Behind the connector plate of a robot's base, a steel clip with a 55 mm bore, 15 mm wide, grips the cable harness through this part. It holds a 25 mm braided conduit, in which five leads and an air tube of 6.5 to 10.5 mm lie loose, and four leads of 12, 10.5, 6.5 and 6.5 mm. All then bend upward into a sleeve of 48 mm bore. The robot's waist twists the harness by 170° each way, and neither twist nor pull may reach the connector's contacts. The place is dry but greasy; 200 a year.

Each line must be gripped by itself, or the thin leads would slip among the thick ones. So the insert is a disc with five holes, each the size of its cable.

The holes all lie within a 45.1 mm circle, so the lines can keep their places round the bend and up the 48 mm sleeve. The thinnest web between two holes is 3.3 mm.

The disc is 57 mm across. Closing the clip to 55 squeezes the rubber onto the conduit and the four leads at once. It is 12 mm thick, so the 15 mm clip covers its whole edge.

The insert does not grip the six lines inside the conduit, only the braid round them, so by itself it would let their pull reach the contacts. Before the harness is laid, they are therefore bound to each other and to the braid with self-fusing silicone tape, wound between them too, over the last 39 mm of the conduit, from its end on the connector's side up to the insert. The usual self-fusing tape, of ethylene-propylene or butyl rubber, would soften in the grease. The insert sits hard against the tape: a braid cannot take a push, so across a gap the lines could still slide toward the sleeve and drag at the contacts.

NBR withstands grease. A water jet cuts outline and holes from 12 mm sheet; it needs no tool, and costs little enough for 200 a year. A steel-rule die would not do: rubber this thick bulges under the blade, and the 6.5 mm holes would come out waisted. A knife cut from each hole to the rim, made as the harness is laid, lets the cables in.

CAD program (build123d, mm):

```python
"""Harness insert. The clip behind the connector plate squeezes it onto the cables, so that the twist and pull of the waist (J1) end there and not at the contacts.
The knife cuts from the holes to the rim are left out, and so is the silicone tape that binds the conduit's lines to its braid, hard against the insert on the connector's side."""

from build123d import *

GROMMET_SQUEEZE = 1
BUNDLE = 55
INSERT_T = 12
CONDUIT = 25
J1_LEAD = 10.5
J2_LEAD = 12
ENCODER_LEAD = 6.5
IN_SLEEVE = [(J1_LEAD, 16, -6.5), (ENCODER_LEAD, 18.5, 5), (J2_LEAD, 3, -16), (ENCODER_LEAD, -10, -16), (CONDUIT, -4, 8)]  # diameter, x, y


def grommet_outline(seat):
    with BuildSketch() as outline:
        Circle(seat / 2 + GROMMET_SQUEEZE)
        for d, x, y in IN_SLEEVE:
            with Locations((x, y)):
                Circle(d / 2, mode=Mode.SUBTRACT)
    return outline.sketch


with BuildPart() as insert:
    extrude(grommet_outline(BUNDLE), INSERT_T)

result = insert.part
```
